Reinforces a vehicle's side wall where a wheel's bearing housing is bolted on.

- Wall: 6 mm steel, with a 114 mm hole centred on the axle. The part goes on its outer face and may be welded.
- Housing: a 109.8 mm spigot passes through the part and must be centred by it. Its 180 mm flange seats on the part's outer face.
- Bolts: six M12 on a 150 mm circle, put in from outside, reaching 14 mm past the flange's seat. A coat all round their threads locks and seals them. Water must not get through their holes.
- An O-ring in the spigot, 6 to 10 mm behind the flange's seat, has to seal against this part.
- Load: 3.5 kN m of tilting moment from the wheel.
- Mud and standing water outside; 1,200 pieces a year.

A 6 mm wall gives an M12 only half a diameter of thread and the O-ring no bore to seal in. A disc 15 mm thick solves both. The bolts get 14 mm of thread, and the wall backs their holes. It only lies against the disc, though: water that came down a thread could creep between the two to the wall's 114 mm hole, behind the O-ring. The coat on the bolts' threads stops it there, and a weld all round the rim keeps it out from the side. The O-ring lies within the disc's thickness.

I take S355, which welds to the wall. The laser cuts the 190 mm disc with an undersized bore, which is then turned to 110 mm. That leaves 0.2 mm of play on the spigot and a surface on which an O-ring can seal. A 1 mm chamfer leads the ring in.

The tapped holes have 14 mm of metal both toward the bore and toward the rim. The most loaded bolt sees about 4 x 3.5 / (6 x 0.15) = 16 kN. The rim stands 5 mm outside the flange, so the weld stays clear of the seat.

The part in FreeCAD (millimetres):

```python
"""Axle doubler."""

import math
import FreeCAD as App
import Part
from FreeCAD import Vector


def sin(angle):
    return math.sin(math.radians(angle))


def cos(angle):
    return math.cos(math.radians(angle))


def ring(diameter, count, start=0):
    return [(diameter / 2 * cos(start + 360 * k / count), diameter / 2 * sin(start + 360 * k / count)) for k in range(count)]


SPIGOT = 110
HOUSING_CIRCLE = 150
HOUSING_BOLTS = 6
DOUBLER_D, DOUBLER_T, DOUBLER_LEAD = 190, 15, 1


def holes(piece, plane, points, diameter, depth):
    """Drills the piece in hand from the plane, against its normal."""
    down = plane.Rotation.multVec(Vector(0, 0, -1))
    return piece.cut([Part.makeCylinder(diameter / 2, depth, plane.multVec(Vector(x, y, 0)), down) for x, y in points])


def level(z):
    return App.Placement(Vector(0, 0, z), App.Rotation())


doubler = Part.makeCylinder(DOUBLER_D / 2, DOUBLER_T)
doubler = doubler.cut(Part.makeCylinder(SPIGOT / 2, DOUBLER_T))
spigot_edges = [e for e in doubler.Edges if isinstance(e.Curve, Part.Circle) and abs(e.Curve.Radius - SPIGOT / 2) < 1e-6]
doubler = doubler.makeChamfer(DOUBLER_LEAD, spigot_edges)
doubler = holes(doubler, level(DOUBLER_T), ring(HOUSING_CIRCLE, HOUSING_BOLTS), 12, DOUBLER_T)  # the wall closes them

result = doubler
Part.show(result)
```
